- Ties the two side walls of a robot arm's turret together at the front and steadies an upright plate between them.
- Datum: middle of the floor line, x to the left, z up; mm.
- Walls: inner faces at x ±22.6, each 3 thick. Slots in the left wall at z −6.3 to −2.1, in the right at z −3.2 to 0, and in both at 6.1 to 8.6 and 10 to 12.5.
- An M3 screw, 12 long, comes through each wall at z 3.1. The joint must come apart for service.
- Upright plate: a tab at x 0.5 to 3.5, z 0 to 8.2.
- A lever swings through the member's plane at x −16 to −13, down to z 8.2. Its servo horn passes beside it at x −13 to −11.5, down to z 9.2, and the heads of the horn's screws on its other side at x −17.6 to −16, down to z 11.7.
- Load: about 3 N up or down at each wall, from a stalled servo.
- Yearly need: 3,000.

Slots in both walls and a tab from the upright plate suit a flat piece, laser-cut from 3 mm acrylic. Its tabs are as long as the walls are thick, with 0.4 mm lead-ins. The lower tabs sit at different heights left and right, so the piece fits only one way round.

The walls must come off again, so each end has a T-slot for a standard M3 nut. The way for the screw is 3.2 mm wide and 9.8 deep, and the nut's pocket starts 2.8 mm in.

The body reaches up to z 12.4, level with the top tabs, and the lever would strike it there. A scallop 12.2 mm wide and 5 deep, centred on x −15.1, clears the lever by about 0.7 mm. A second one lies opposite. Between scallop and nut pocket about 1.5 mm of sheet remains, so the screws are tightened gently.

The model, in build123d:

```python
"""Front member, drawn flat: x is to the left as in the brief, the brief's z is y here, and the thickness runs forward along z."""

from build123d import *

T = 3  # measured for each batch of sheet, which may be 2.8 to 3.2; slots and tabs follow it
PLAY = 0.2  # of a tab in its slot, and of a nut in its pocket
LEAD_IN = 0.4  # at the corners of a tab's end
CLEAR = 3.2  # an M3 screw turns freely
NUT_FLATS, NUT_H = 5.5, 2.4  # ISO 4032 M3
T_SLOT_DEPTH, NUT_SEAT = 9.8, 2.8
HALF_W = 22.6
MEMBER_BOTTOM, MEMBER_TOP, MEMBER_SCREW_Z = -6.2, 12.4, 3.1
RIGHT, LEFT = -1, 1
TWIN_TABS = [(6.2, 8.5), (10.1, MEMBER_TOP)]  # 1.4 of wall between their slots
FRONT_TABS = {LEFT: [(MEMBER_BOTTOM, -2.2), *TWIN_TABS], RIGHT: [(-3.1, -0.1), *TWIN_TABS]}
SCALLOP_Y, SCALLOP_W, SCALLOP_DEPTH = 15.1, 12.2, 5
SUPPORT_Y = 2
SUPPORT_FRONT_TAB = 8.2


def patch(x0, x1, y0, y1, mode=Mode.ADD):
    with Locations(((x0 + x1) / 2, (y0 + y1) / 2)):
        Rectangle(abs(x1 - x0), abs(y1 - y0), mode=mode)


def tab(root, angle, width, length=T):
    """A tab with a lead-in, standing out from the middle of its root."""
    side = [(0, width / 2), (length - LEAD_IN, width / 2), (length, width / 2 - LEAD_IN)]
    with Locations(Location(root, angle)):
        Polygon(*[(x, -y) for x, y in side], *side[::-1], align=None)


def tab_slot(x0, x1, y0, y1):
    """The slot for a tab of that section."""
    with Locations(((x0 + x1) / 2, (y0 + y1) / 2)):
        Rectangle(abs(x1 - x0) + PLAY, abs(y1 - y0) + PLAY, mode=Mode.SUBTRACT)


def t_slot(mouth, angle):
    """Way for an M3 screw into an edge, with a pocket for its nut."""
    with Locations(Location(mouth, angle)):
        patch(0, T_SLOT_DEPTH, -CLEAR / 2, CLEAR / 2, Mode.SUBTRACT)
        patch(NUT_SEAT, NUT_SEAT + NUT_H + PLAY, -(NUT_FLATS + PLAY) / 2, (NUT_FLATS + PLAY) / 2, Mode.SUBTRACT)


def cross_member(tabs, support_tab):
    patch(-HALF_W, HALF_W, MEMBER_BOTTOM, MEMBER_TOP)
    for side in (RIGHT, LEFT):
        for low, high in tabs[side]:
            tab((side * HALF_W, (low + high) / 2), 90 - side * 90, high - low)
        t_slot((side * HALF_W, MEMBER_SCREW_Z), 90 + side * 90)
    tab_slot(SUPPORT_Y - T / 2, SUPPORT_Y + T / 2, 0, support_tab)


with BuildPart() as member:
    with BuildSketch():
        cross_member(FRONT_TABS, SUPPORT_FRONT_TAB)
        with Locations((-SCALLOP_Y, MEMBER_TOP), (SCALLOP_Y, MEMBER_TOP)):  # the lever swings through the right one, at -x
            SlotOverall(SCALLOP_W, 2 * SCALLOP_DEPTH, mode=Mode.SUBTRACT)
    extrude(amount=T)

result = member.part
```
